A drone's airbag is a cage of tubes, made of an outer and an inner skin and blown up to 0.5 bar; this piece is the inner skin of its upper front half, three struts that rise to half a ring. In mm from the floor under the rotors' centre (x right, y forward, z up), the struts' feet meet the lower inner skin at z 135, between (±12, 152) and from (±111.5, 109.5) to (±124, 92). There a 16 mm tape is welded across the butted edges on the gas side, and over it, in each of the two corner struts, a web of the same tape ties the inner skin to the outer one, 12 mm away. The outer skin is met round the top opening, through (0, 93.5, 202) and (±89, 40, 202), and over the windows, through (±54, 96, 196) and (±106, 40, 194). Round plugs of 8 mm radius close the ring's ends at (±95.5, 5.5, 199), their axes 4.5 degrees off y. Rotors of 52 mm radius turn at (±73.5, 65, 135). It must fold small; 300 a year.

The skin has to bulge in two directions and still fold, so I use a 0.25 mm nylon knit with a gas-tight TPU film, heat moulded over a pad and trimmed. A weave would not stretch to this depth. Strength is no problem: a tube of 30 mm radius at 0.05 N/mm² pulls with 1.5 N/mm, and the cloth bears 16.

The rotors decide the struts. The nose strut may swell 11 mm inward half way up and 9 mm at its foot. The two corner struts get only 7 and 2.5 mm. Moulding alone would not hold that: under pressure a foot 21.5 mm wide and 12 deep rounds out to some 17 deep, and its inner side would reach the blades. The web holds it at 12, which keeps the cloth about 53.5 mm from the rotor axes at the blades' height, some 1.5 mm outside them. The bag must not be blown up near turning rotors without its webs.

Where the outer skin is met, the edge carries a 3.2 mm lip, wide enough for a weld with a row of stitches outside it. The feet have no lip and butt against the lower skin. The ring's ends are drawn in to round cuffs that fit the plugs.

The model, in build123d:

```python
"""Inner top panel."""

import functools
import math
from collections import defaultdict
from build123d import *

DECK_Z = 106  # top of the skeleton's deck
ROTOR_Z = DECK_Z + 29  # plane of the blades
HUB_Y = 20  # gas outlet and middle of the bag's hub
CLOTH = 0.25  # nylon knit, heat moulded, with a TPU film on its gas side; it bears 16 N/mm
SEAM_LIP = 3.2
RING_Z, WAIST_Z = 202, 112
SPLIT, SPLIT_ANGLE = (95.5, 5.5, 199), 4.5  # the ring parts in its two side creases, square to its run, into a front and a rear hood of three struts each
CAP_R = 8
CAP_L = 9
CAP_NOSE = 1.2
CAP_DRAFT = 1
OPENING = [(0, 93.5), (26.5, 88.5), (47.5, 80.5), (63.5, 73.5), (76, 64.5), (89, 40), (87.5, 5), (82, -26.5), (72, -53.5), (58.5, -69), (42.5, -81), (23, -90), (0, -93.5)]
ARCHES = [  # upper edge of the front, side and rear window, from corner to corner
    [(12, 152, ROTOR_Z), (15, 135, 164), (22, 117.5, 186), (35.5, 102, 194), (54, 96, 196), (72, 96, 194), (87.5, 96, 186), (99, 102, 164), (111.5, 109.5, ROTOR_Z)],
    [(124, 92, ROTOR_Z), (115.5, 81, 164), (108, 68.5, 186), (106, 40, 194), (103, 6, 196), (102, -19, 194), (107, -39.5, 186), (115.5, -48, 164), (126.5, -55.5, ROTOR_Z)],
    [(122.5, -80, ROTOR_Z), (107, -75, 164), (92.5, -74, 186), (75.5, -80, 194), (56.5, -91, 196), (39, -104.5, 194), (26, -120.5, 186), (18, -143, 164), (17, -165, ROTOR_Z)]]
SILLS = [[(42, 147, 128), (65.5, 137, 127), (88.5, 123, 128)], [(128.5, 56, 127), (129, 18, 126), (127.5, -20, 127)], [(105, -108, 127), (81, -133, 126), (49.5, -157, 128)]]
WAIST = [(0, 172), (9, 170.5), (18, 167), (39, 161), (64, 151), (90, 135), (110, 122.5), (119, 118), (126, 112), (131, 103), (134, 90), (139, 57), (142, 18),
         (141, -20), (139, -47), (139, -60), (138.5, -72), (135.5, -81), (129, -92), (112, -117), (86, -145), (53, -164), (25, -175), (12, -179.5), (0, -181.5)]
LOWER_ARMS = [  # both edges of the front, side and rear arm, from the head of a lower window to its tip at the hub; the hub runs on under the chamber and the battery
    ([(0, 138, 90), (6, 137, 89), (12, 133, 85), (18, 123, 75), (20, 107, 59), (18, 90, 45), (11, 75, 38), (0, 69, 37)],
     [(102, 94, 88), (97, 101, 86), (90, 105, 81), (81, 106, 72), (68, 99, 59), (57, 78, 45), (47, 57, 38), (46, 43, 37)]),
    ([(102, 94, 88), (107, 87, 86), (110, 77, 82), (108, 62, 73), (96, 49, 59), (78, 42.5, 45), (61, 39.5, 38), (46, 43, 37)],
     [(113, -60, 88), (114, -50, 86), (113, -38, 82), (108, -22, 73), (94, -8.5, 59), (75, 0, 45), (56, 5, 38), (43, -2, 37)]),
    ([(113, -60, 88), (112, -71, 87), (108, -87, 83), (97, -105, 74), (74, -100.5, 59), (62, -64, 45), (48, -28, 38), (43, -2, 37)],
     [(0, -157, 90), (13.5, -156.5, 89), (27, -151, 85), (36, -134, 75), (28, -108, 59), (20, -84, 45), (13, -67, 38), (0, -61, 37)])]
RING_SWELL, NODE_SWELL = 0.5, 20  # half depth of the ring as a share of its width, and of its nodes
STRUT_SWELL = [(12, 11, 10, 9), (10, 7, 9.5, 2.5), (11, 7, 11, 1.2), (13, 12, 11, 8.5)]  # outward and inward, half way up and at the foot, where a web holds it 12 deep if a rotor passes
ARM_SWELL = [(17, 20), (12.5, 26)]  # above and below the seams, half way and at the root
KEEL_Z = [72, 69, 59, 47, 38]  # underside of the waist ring, from a corner to the middle of a side
CREASES = [(1, 0, 3)]  # point of the opening, window and point of its arch between which the ring is creased
CREASE_DEPTH, PUCKER, PUCKER_Z = 1.6, 0.045, 55  # above that height the lower windows' edges gather in folds, by this share of their length
HUB_RIM, HUB_FLAT = (32, 30, 32, 30, 31, 38, 52), (32, 37)  # radii of its crown, every 30 degrees from the nose, and of its flat middle below and above
CHAMBER_Z = 52
TIE_T = 0.5
HUB_TOP, HUB_BOTTOM, INLET_R, VALVE_HOLE_R = CHAMBER_Z - TIE_T - CLOTH, 6.5, 18, 6
NECK_T = 0.3


def spot(p):
    return tuple(round(v, 3) + 0.0 for v in p)


def blend(*terms):
    """The sum of weight, point, weight, point ..."""
    return tuple(sum(w * p[k] for w, p in zip(terms[::2], terms[1::2])) for k in range(3))


def mean(points):
    return tuple(sum(axis) / len(points) for axis in zip(*points))


def ease(value, zero, one):
    """0 at zero and 1 at one, with a smooth step between."""
    t = min(max((value - zero) / (one - zero), 0), 1)
    return t * t * (3 - 2 * t)


def rib(seam, middle, crown):
    """A quarter of an oval from a seam to the crown of a tube with that middle."""
    return [seam, blend(0.79, seam, -0.41, middle, 0.62, crown), crown]


def cells(ribs):
    """The four-sided cells between neighbouring ribs."""
    return [tuple(map(spot, (a[k], b[k], b[k + 1], a[k + 1]))) for a, b in zip(ribs, ribs[1:]) for k in range(len(a) - 1)]


def both_sides(quads):
    return quads + [tuple(spot((-x, y, z)) for x, y, z in q[::-1]) for q in quads]


def neighbours(quads):
    """For each point of a net: the next two points of each of its cells, and its neighbours along a rim."""
    fans, rims = defaultdict(list), defaultdict(list)
    sides = {(q[k - 1], q[k]) for q in quads for k in range(4)}
    for q in quads:
        for k in range(4):
            fans[q[k - 2]].append((q[k - 1], q[k]))
            if (q[k], q[k - 1]) not in sides:
                rims[q[k]].append(q[k - 1])
                rims[q[k - 1]].append(q[k])
    return fans, rims


def on_surface(net, fans, rims, corners):
    """Where the smooth (Catmull-Clark) surface of a net passes each of its points."""
    return {v: p if v in corners else blend(2 / 3, p, 1 / 3, mean([net[u] for u in rims[v]])) if v in rims else
            blend((n := len(fans[v])) / (n + 5), p, 4 / (n + 5), mean([net[e] for e, _ in fans[v]]), 1 / (n + 5), mean([net[f] for _, f in fans[v]])) for v, p in net.items()}


def smooth(quads, corners=()):
    """A smooth skin through a net of cells: a grid of 5 x 5 point numbers for each cell, and the points."""
    number = {p: k for k, p in enumerate(dict.fromkeys(p for q in quads for p in q))}
    aim, corners = {k: p for p, k in number.items()}, {number[p] for p in number if spot((abs(p[0]), *p[1:])) in map(spot, corners)}
    grids = [[[number[a], number[b]], [number[d], number[c]]] for a, b, c, d in quads]
    net = dict(aim)
    for level in range(3):
        quads = [(g[i][j], g[i][j + 1], g[i + 1][j + 1], g[i + 1][j]) for g in grids for i in range(len(g) - 1) for j in range(len(g) - 1)]
        fans, rims = neighbours(quads)
        for _ in range(0 if level else 25):
            net = {v: blend(1, net[v], 1, aim[v], -1, p) for v, p in on_surface(net, fans, rims, corners).items()}
        if level == 2:
            return grids, on_surface(net, fans, rims, corners)
        beside = defaultdict(list)
        finer = {frozenset(q): mean([net[v] for v in q]) for q in quads}
        for q in quads:
            for k in range(4):
                beside[frozenset((q[k - 1], q[k]))].append(finer[frozenset(q)])
        finer |= {e: mean([net[v] for v in e] + (middles if len(middles) == 2 else [])) for e, middles in beside.items()}
        for v, p in net.items():
            n = len(fans[v])
            finer[frozenset([v])] = p if v in corners else blend(0.75, p, 0.25, mean([net[u] for u in rims[v]])) if v in rims else \
                blend(1 - 1.75 / n, p, 1.5 / n, mean([net[e] for e, _ in fans[v]]), 0.25 / n, mean([net[f] for _, f in fans[v]]))
        number = {key: k for k, key in enumerate(finer)}
        steps = range(2 * len(grids[0]) - 1)
        grids = [[[number[frozenset(g[a // 2][b // 2] for a in (i, i + 1) for b in (j, j + 1))] for j in steps] for i in steps] for g in grids]
        net, corners = dict(enumerate(finer.values())), {number[frozenset([v])] for v in corners}


def poles(row):
    """Control points of the curve through two or five points."""
    weights = [(-13 / 12, 4, -3, 4 / 3, -1 / 4), (13 / 18, -32 / 9, 20 / 3, -32 / 9, 13 / 18), (-1 / 4, 4 / 3, -3, 4, -13 / 12)]
    return list(row) if len(row) == 2 else [row[0], *(blend(*(t for pair in zip(w, row) for t in pair)) for w in weights), row[4]]


def patch(rows):
    return Face.make_bezier_surface([poles(column) for column in zip(*(poles([tuple(p) for p in row]) for row in rows))])


def rim_runs(grids):
    """The free sides of a skin's grids, five point numbers each, sorted into closed loops."""
    runs = [r for g in grids for r in (g[0], [row[-1] for row in g], g[-1][::-1], [row[0] for row in g[::-1]])]
    twice = {(r[-1], r[0]) for r in runs}
    free, loops = {r[0]: r for r in runs if (r[0], r[-1]) not in twice}, []
    while free:
        loops.append([free.popitem()[1]])
        while loops[-1][-1][-1] in free:
            loops[-1].append(free.pop(loops[-1][-1][-1]))
    return loops


def sewn(faces):
    return Solid(Shell(faces)).fix()


def strut_rib(corner, row, inner):
    """From each of a strut's edges to its middle. corner: 0 nose to 3 tail; row: 0 its foot, 1 half way up, 2 the node of the ring."""
    ahead, behind = ARCHES[max(corner - 1, 0)][-1 - row], ARCHES[min(corner, 2)][row]
    ahead, behind = ((-behind[0], *behind[1:]) if corner == 0 else ahead), ((-ahead[0], *ahead[1:]) if corner == 3 else behind)
    if row == 2:
        edges = [ahead, behind, (*OPENING[4 * corner], RING_Z)]
        swell = Vector(0, 0, -NODE_SWELL if inner else NODE_SWELL)
    else:
        edges = [ahead, behind]
        out = (Vector(mean(edges)[:2]) - Vector(OPENING[4 * corner])).normalized()
        swell = (out + Vector(0, 0, 0.5 * row)).normalized() * (STRUT_SWELL[corner][2 * (1 - row) + inner] * (-1 if inner else 1))
    return [rib(p, mean(edges), blend(1, mean(edges), 1, tuple(swell))) for p in edges]


RING_AXIS = Vector(0, 1, 0).rotate(Axis.Z, -SPLIT_ANGLE)


def past_split(p):
    """How far a point lies ahead of the ring's split on its side."""
    return (Vector(abs(p[0]), p[1], p[2]) - SPLIT).dot(RING_AXIS)


def near_split(p, reach):
    return p[2] > SPLIT[2] - CAP_R - 1 and abs(past_split(p)) < reach


def cap_radius(along):
    return CAP_R - (CAP_L - abs(along)) * math.tan(math.radians(CAP_DRAFT))


CUFFS = [[tuple(RING_AXIS * along + RING_AXIS.cross(Vector(0, 0, s * cap_radius(along))) + SPLIT) for s in (-1, 1)] for along in (CAP_L, CAP_NOSE, -CAP_NOSE, -CAP_L)]  # both seams, round the two caps


def crown_cells(inner):
    """The two halves of the upper ring, and their struts."""
    quads = []
    for s, arch in enumerate(ARCHES):
        spans = [[(*OPENING[4 * s + k], RING_Z), arch[2 + k]] for k in (1, 2, 3)]
        ring = [[rib(p, mean(edges), blend(1, mean(edges), math.dist(*edges) * (-RING_SWELL if inner else RING_SWELL), (0, 0, 1))) for p in edges]
                for edges in ([spans[0], *CUFFS, spans[2]] if s == 1 else spans)]
        quads += cells([strut_rib(s, 2, inner)[2], *(r[0] for r in ring), strut_rib(s + 1, 2, inner)[2]])
        quads += cells([*(strut_rib(s + 1, row, inner)[0] for row in (0, 1, 2)), *(r[1] for r in ring[::-1]), *(strut_rib(s, row, inner)[1] for row in (2, 1, 0))])
    return [q for q in quads if not near_split(mean(q), CAP_NOSE)]


def sill_line(s, inner):
    return [*strut_rib(s, 0, inner)[1][::-1], *SILLS[s], *strut_rib(s + 1, 0, inner)[0]]


def upright_rib(seam, crown, tilt=0.0):
    return rib(seam, (*crown[:2], seam[2] + tilt * (crown[2] - seam[2])), crown)


def bowl_cells(inner):
    """The waist ring, the six lower arms and the hub."""
    quads, hub_z = [], HUB_TOP if inner else HUB_BOTTOM
    for s, (ahead, behind) in enumerate(LOWER_ARMS):
        rim = sill_line(s, True) if inner else [(*p, WAIST_Z) for p in WAIST[8 * s:8 * s + 9]]
        keel = []
        for top, low, z in zip(rim, [*ahead[:4], mean([ahead[4], behind[4]]), *behind[3::-1]], KEEL_Z + KEEL_Z[-2::-1]):
            keel.append((*mean([top, low])[:2], 0.62 * top[2] + 0.38 * low[2] if inner else z))
        spine = [blend(0.5, ahead[k], 0.5, behind[k], above if inner else -below, (0, 0, 1)) for k, (above, below) in zip((5, 6), ARM_SWELL)]
        hub, hole = ([(r * math.sin(a), HUB_Y + r * math.cos(a), hub_z + max(r - HUB_FLAT[inner], 0) * (-0.1 if inner else 0.2)) for r, a in zip(radii, (math.radians(60 * s + 30 * k) for k in range(3)))]
                     for radii in (HUB_RIM[2 * s:], [INLET_R + NECK_T + 0.3 if inner else VALVE_HOLE_R] * 3))
        quads += cells([[p, c] if inner else upright_rib(p, c) for p, c in zip(rim, keel)])
        for edge, crowns, way in ((ahead, [*keel[:5], *spine], -1), (behind, [*keel[:3:-1], *spine], 1)):
            ribs = [upright_rib(p, c, 0.3 * (inner and k < 5)) for k, (p, c) in enumerate(zip(edge, crowns))]
            quads += cells([*ribs, upright_rib(edge[7], hub[1 + way])][::way])
            quads += cells([[spine[1], hub[1]], [hub[1 + way], mean([hole[1 + way], hub[1 + way]])]][::way])
        quads += cells([[mean([h, o]) if k != 1 else h, o] for k, (h, o) in enumerate(zip(hub, hole))])
    return quads


PANELS = {"outer top": 1, "inner top": -1, "inner tail": -1, "inner bottom": 1, "outer bottom": -1}  # the way that each panel's air side looks
RIM_CORNERS = [arch[k] for arch in ARCHES for k in (0, -1)] + CUFFS[1] + CUFFS[2]


@functools.cache
def panel_net(name):
    """A panel's grids, their points, the way to the air side at each, and the sense in which its rims run."""
    inner = "inner" in name
    quads = bowl_cells(inner) if "bottom" in name else crown_cells(inner)
    if name in ("inner top", "inner tail"):
        quads = [q for q in quads if (past_split(q[0]) < 0) == ("tail" in name)]
    if name == "outer top":
        quads += [q for s in range(3) for q in cells([upright_rib((*w, WAIST_Z), p, 0.3) for w, p in zip(WAIST[8 * s:], sill_line(s, False))][::-1])]
    grids, points = smooth(both_sides(quads), RIM_CORNERS)
    if "bottom" in name:  # the hub is flat, for the neck and the lid
        points = {v: (x, y, z + ((HUB_TOP if inner else HUB_BOTTOM) - z) * ease(math.hypot(x, y - HUB_Y), HUB_FLAT[inner] + 8, HUB_FLAT[inner])) for v, (x, y, z) in points.items()}
    for v in {v for g in grids if near_split(points[g[2][2]], CAP_L) for row in g for v in row}:  # the cuffs are round
        along = past_split(points[v])
        x, y, z = RING_AXIS * along + SPLIT
        axis = (math.copysign(x, points[v][0]), y, z)
        share = cap_radius(along) / math.dist(points[v], axis)
        points[v] = blend(share, points[v], 1 - share, axis)
    points, normal = {v: Vector(p) for v, p in points.items()}, defaultdict(Vector)
    for g in grids:
        for i in range(4):
            for j in range(4):
                area = (points[g[i + 1][j + 1]] - points[g[i][j]]).cross(points[g[i + 1][j]] - points[g[i][j + 1]]).normalized()
                for v in (g[i][j], g[i][j + 1], g[i + 1][j], g[i + 1][j + 1]):
                    normal[v] += area
    turn = math.copysign(1, sum(n.Z for n in normal.values()))
    return grids, points, {v: n.normalized() * (turn * PANELS[name]) for v, n in normal.items()}, turn


@functools.cache
def seam(a, b):
    """For each point that the rims of two panels share: its number in the one, and in the other."""
    ours, theirs = ({v: tuple(panel_net(name)[1][v]) for runs in rim_runs(panel_net(name)[0]) for run in runs for v in run} for name in (a, b))
    return {v: u for v, p in ours.items() for u, q in theirs.items() if math.dist(p, q) < 0.01}


LIP_SEAMS = {"outer top": ("inner top", "inner tail", "inner bottom"), "inner top": ("outer top",), "inner tail": ("outer top",), "inner bottom": ("outer top", "outer bottom"),
             "outer bottom": ("inner bottom",)}


@functools.cache
def panel_skin(name):
    """Grids, the points of the gas side and of the air side, the rims' runs, and for their points the way out of the panel and, where there is a seam lip, the way to its air side."""
    (grids, points, normal, turn), up = panel_net(name), PANELS[name]
    gas, rims = dict(points), rim_runs(grids)
    lips = {v: (other, u) for other in LIP_SEAMS[name] for v, u in seam(name, other).items()}
    sill, arch = (seam(name, "inner bottom"), seam(name, "inner top") | seam(name, "inner tail")) if name == "outer top" else ({}, {})
    if name == "outer top":
        for v in gas.keys() - arch:
            for k, s, j in CREASES:
                a, b, at = Vector(OPENING[k]), Vector(ARCHES[s][j][:2]), Vector(abs(gas[v].X), gas[v].Y)
                share = (at - a).dot(b - a) / (b - a).length ** 2
                if gas[v].Z > RING_Z - 4 and 0.02 < share < 0.98:
                    gas[v] = gas[v] - Vector(0, 0, CREASE_DEPTH * math.sin(math.pi * share) ** 0.5 * math.exp(-((at - a - (b - a) * share).length / 3) ** 2))
    air, way, rise = {v: p + normal[v] * CLOTH for v, p in gas.items()}, {}, {}
    for runs in rims:
        loop = [v for run in runs for v in run[:-1]]
        for k, v in enumerate(loop):
            ends = [(points[loop[(k + n) % len(loop)]] - points[loop[(k + n - 1) % len(loop)]]).normalized() for n in (0, 1)]
            outs, level = [Vector(e.Y, -e.X).normalized() * turn for e in ends], Vector(normal[v].X, normal[v].Y)
            way[v], ring_end = (outs[0] + outs[1]) / 2, near_split(tuple(points[v]), CAP_NOSE + 0.1)
            if v not in lips:
                if level.length > 0.4 and not ring_end:
                    air[v] = gas[v] + level * (CLOTH / level.length ** 2)
                continue
            if "inner" in name:  # its lip lies against the outer skin's
                other, u = lips[v]
                way[v], rise[v] = panel_skin(other)[4][u], -panel_skin(other)[5][u]
            elif ring_end:  # the lip is cut square
                way[v], rise[v] = max(outs, key=lambda out: abs(out.X)), Vector(0, 0, 1)
            elif v in sill and v in arch:  # a window's corner is mitred
                low = loop[(k + 1) % len(loop)] in sill
                way[v], rise[v] = ends[low] * (1.2 if low else -1.2) + Vector(0, 0, 1), -outs[low]
            elif v in sill:  # the lip stands up, and beside a corner it leans with the mitre
                way[v], rise[v] = Vector(0, 0, 1), -way[v].normalized()
                for corner in (loop[(k + n) % len(loop)] for n in (1, -1)):
                    way[v] += (points[v] - points[corner]).normalized() * (0.3 * (corner in arch))
            else:  # the lip lies level, and beside a corner it twists toward the sill
                for corner, beyond in ((loop[(k + n) % len(loop)], loop[(k + 2 * n) % len(loop)]) for n in (1, -1)):
                    way[v] += (points[beyond] - points[corner]).normalized() * (corner in sill)
                way[v], rise[v] = way[v].normalized(), way[v].cross(ends[0] + ends[1]).normalized() * (turn * up)
            air[v] = gas[v] + (normal[v] + rise[v]) * (CLOTH / max(1 + normal[v].dot(rise[v]), 0.8))
    for g in sides_of(name):
        v = g[0][1]
        if v in lips and "bottom" in name and "bottom" in lips[v][0] and points[g[0][2]].Z > PUCKER_Z:
            for k, row in enumerate(g):
                fold = way[v] * (PUCKER * (points[g[0][4]] - points[g[0][0]]).length * (1 - k / 4) ** 2)
                gas[row[1]], air[row[1]] = gas[row[1]] + fold, air[row[1]] + fold
    return grids, gas, air, rims, way, rise


def sides_of(name):
    """Every grid of a panel, once from each of its sides and in both senses."""
    return [g for cell in panel_net(name)[0] for turned_cell in (cell, list(zip(*cell))) for rows in (turned_cell, turned_cell[::-1]) for g in (rows, [row[::-1] for row in rows])]


name = "inner top"

grids, gas, air, rims, way, rise = panel_skin(name)
faces = [patch([[side[v] for v in row] for row in g]) for g in grids for side in (gas, air)]
for runs in rims:
    for run in runs:
        sections = [[gas[v], *(gas[v] + way[v] * SEAM_LIP + rise[v] * h for h in (0, CLOTH) if v in rise), air[v]] for v in run]
        lines = list(zip(*(s if run[2] in rise else (s[0], s[-1]) for s in sections)))
        faces += [patch(pair) for pair in zip(lines, lines[1:])]
        faces += [patch([s[:2], s[:1:-1]]) for s in sections if len(s) > len(lines)]  # where a lip ends
with BuildPart() as panel:
    add(sewn(faces))

result = panel.part
```
